- Hinge seat for a fuse carrier that swings down 122° and hangs. Only there may a worker's stick lift it out, and it must go back in with poor aim.
- Datum: the trunnions' axis, 66.5 mm above a flat steel plate.
- Trunnions: 15 mm round, 11.5 mm over one flat, 53 mm over their ends. The body between them is 42 mm wide. At 120° the flat is uppermost, rising 10° toward the upper contact.
- Plate holes: two pairs of 5.5 mm at 15 mm centres, 19 mm toward the upper contact and 7 mm away from it.
- Nuts 36.5 mm off centre need 12 mm radius for a socket.
- Two 10 mm steel stop blocks sit inside, 17 mm away from the upper contact and 11 mm below the axis.
- The stick loads the trunnions with up to 200 N. A separate leaf carries the current.
- Outdoors; 20,000 a year.

The carrier must be captive while it swings and free at one angle, so the slots are narrower than the seats.

- **Seats and slots:** seats of 15.6 mm, slots of 12.3 mm. A 15 mm trunnion cannot leave until its flat lines up; then 11.5 mm passes with 0.8 mm to spare. The slots rise 10° from the plate to match the flat at 120°.
- **Lead-in:** one side of each slot runs on past the hook's tip and flares away, so the mouth opens to about 30 mm for an unsteady stick.
- **Width:** 48 mm outside and 43 mm inside. The body has 0.5 mm at each side, and the nuts keep their socket room.
- **Sheet:** 2.5 mm S355. Each trunnion takes 100 N on 15 x 2.5 mm, under 3 MPa. Flanges folded inward along the back stiffen the tall cheeks.

Since it carries no current, it can be stamped steel instead of a copper-alloy casting. A progressive die folds it from one blank. The blocks are welded in before galvanising.

The part in build123d (millimetres):

```python
"""Cradle. About the trunnions' axis. The slots are narrower than the seats: the trunnions pass only by their flats."""

from math import hypot
from build123d import *

SHED_D = (95, 79)
FITTING_FLAT = 19
AXIS_Z = SHED_D[0] / 2
PLATE_T = 5
PLATE_Z = AXIS_Z + FITTING_FLAT
PLATE_TOP = PLATE_Z + PLATE_T
CRADLE_W = 48
CRADLE_T = 2.5
CRADLE_R = 4
SEAT_D = 15.6
SLOT_W = 12.3
SLOT_TILT = 10
CRADLE_BACK, CRADLE_FLOOR, CRADLE_SKIRT = ((-46, -53), (-72, 33)), (-40, 15), 8
HOOK, HOOK_REACH, HORN, SILL_L = [(31, 18, 23), (-17, 24, 2), (-17.5, 13, 3)], 10, (-49, 31, 5), 38
CRADLE_RIVET_X = 167
LEAF_RIVET_X = 193
RIVET_PITCH = 15
RIVET_HOLE = 5.5
TRUNNION_AT = (186, 0, 138)


def at(frame, x=0, z=0, y=0):
    return (frame * Pos(x, y, z)).position


def xz(frame, x=0, z=0):
    return at(frame, x, z).X, at(frame, x, z).Z


def rounded(*corners):
    """A polygon; a third number on a corner is its radius."""
    with BuildSketch() as sketch:
        Polygon(*[c[:2] for c in corners], align=None)
        for x, y, radius in (c for c in corners if len(c) == 3):
            fillet(sketch.vertices().sort_by_distance((x, y, 0))[0], radius)
    return sketch.sketch


def strip(points, radii, t, shift=0):
    """The edge view of bent strip, from a line and its bend radii; shift moves it to the line's left."""
    with BuildLine() as path:
        FilletPolyline(*points, radius=radii)
    with BuildSketch() as sketch:
        for edge in path.wire().order_edges():
            left, right = [[edge @ u + (edge % u).rotate(Axis.Z, 90) * (shift + s * t / 2) for u in (0, 0.5, 1)] for s in (1, -1)]
            with BuildLine():
                for side in (left, right):
                    Line(side[0], side[2]) if edge.geom_type == GeomType.LINE else ThreePointArc(*side)
                Line(left[0], right[0])
                Line(left[2], right[2])
            make_face()
    return sketch.sketch


def channel(width, height, t, r):
    """A U section, its back on the x axis."""
    y = (width - t) / 2
    return strip([(-y, height), (-y, t / 2), (y, t / 2), (y, height)], r + t / 2, t)


def flange(start, end, normal, angle, t, r, outline):
    """A flap bent toward normal from the edge start-end of a sheet's face; its outline has x along that edge."""
    edge = Vector(end) - Vector(start)
    with BuildPart() as part:
        with BuildSketch(Plane.XZ):
            Rectangle(edge.length, t, align=(Align.MIN, Align.MAX))
        revolve(axis=Axis((0, 0, r), (1, 0, 0)), revolution_arc=angle)
        with BuildSketch(Pos(0, 0, r) * Rot(angle, 0, 0) * Pos(0, 0, -r)):
            add(rounded((0, 0), (edge.length, 0), *outline))
        extrude(amount=-t)
    return Plane(start, x_dir=edge, z_dir=normal) * part.part


def rivets(z, *rows):
    return [Pos(x, side * RIVET_PITCH / 2, z) for x in rows for side in (-1, 1)]


floor, inside = PLATE_TOP - TRUNNION_AT[2], CRADLE_W / 2 - CRADLE_T
(x0, z0), (x1, z1) = CRADLE_BACK
left, right = CRADLE_FLOOR
slot, sill, back = Rot(0, SLOT_TILT, 0), -SEAT_D / 2, inside - CRADLE_R - 0.25
with BuildPart() as part:
    with BuildSketch(Plane.YZ):
        with Locations((0, floor)):
            add(channel(CRADLE_W, z1 - floor + 1, CRADLE_T, CRADLE_R))
    extrude(amount=-x1 + 1, both=True)
    with BuildSketch(Plane.XZ):
        add(rounded((left, floor), (right, floor), (right, floor + CRADLE_SKIRT, 5), *HOOK, (*xz(slot, -HOOK_REACH, sill + SLOT_W), 2),
                    xz(slot, 0, sill + SLOT_W), xz(slot, 0, sill), (*xz(slot, -SILL_L, sill), 3), HORN,
                    (x1, z1), (x0, z0), (left, floor + CRADLE_SKIRT, 2)))
        Circle(SEAT_D / 2, mode=Mode.SUBTRACT)
    extrude(amount=CRADLE_W, both=True, mode=Mode.INTERSECT)
    wall = add(flange((x0, inside, z0), (x1, inside, z1), (0, -1, 0), 90, CRADLE_T, CRADLE_R,
                      [(hypot(x1 - x0, z1 - z0), back, 2), (0, back, 2)]))
    mirror(wall, Plane.XZ)
    with Locations(*rivets(floor, CRADLE_RIVET_X - TRUNNION_AT[0], LEAF_RIVET_X - TRUNNION_AT[0])):
        Hole(RIVET_HOLE / 2, PLATE_T)

result = part.part
```
